This is the running surface of a drive wheel for an indoor robot that carries racks over smooth, dusty concrete with 3 mm steps.

It sits on an aluminium hub, 184 mm across and 50 mm wide, and must not creep or come off. The axle is 100 mm above the floor. The wheel carries 2.2 kN with a full, centred load and up to 3.5 kN when the robot brakes with the load off centre. The drive puts in 70 Nm at most, at up to 2 m/s. The robot also spins on the spot, so the wheel scrubs as it steers, and it should leave no black marks. Each robot has two, so plan for 4,000 a year.

Hub and axle height leave 8 mm for the tread. It is TPU, which resists wear and does not mark the floor as black rubber does. It is moulded straight onto the primed hub: the 70 Nm passes through a bond over the full 50 mm of width, and there is no loose ring to creep.

The tread is slightly crowned: 200 mm across in the middle and 0.8 mm less at the edges. It therefore bears first at its middle, which eases the scrubbing when the robot spins.

The crown also serves the mould. The tool parts at the largest diameter, and each half draws off over a slope of about 0.9 degrees. The outer edges are rounded by 4 mm, so that a floor joint met at an angle does not catch a sharp corner.

The model, in build123d:

```python
"""Wheel tread."""

from build123d import *

WHEEL_D = 200
WHEEL_W = 50
TREAD_T = 8


def figure(*corners):
    """A polygon as a sketch; a third number rounds that corner."""
    twice_area = sum(a[0] * b[1] - b[0] * a[1] for a, b in zip(corners, corners[1:] + corners[:1]))
    with BuildSketch() as flat:
        Polygon(*[c[:2] for c in (corners if twice_area > 0 else corners[::-1])], align=None)
        for x, y, radius in (c for c in corners if len(c) == 3):
            fillet(flat.vertices().sort_by_distance((x, y, 0))[0], radius)
    return flat.sketch


def turned(*corners, mode=Mode.ADD):
    """Revolves a half section of (radius, z) about z."""
    revolve(Plane.XZ * figure(*corners), Axis.Z, mode=mode)


HUB_R = WHEEL_D / 2 - TREAD_T

half = WHEEL_W / 2
with BuildPart() as tread:
    turned((HUB_R, -half), (WHEEL_D / 2 - 0.4, -half, 4), (WHEEL_D / 2, 0), (WHEEL_D / 2 - 0.4, half, 4), (HUB_R, half))

result = tread.part
```
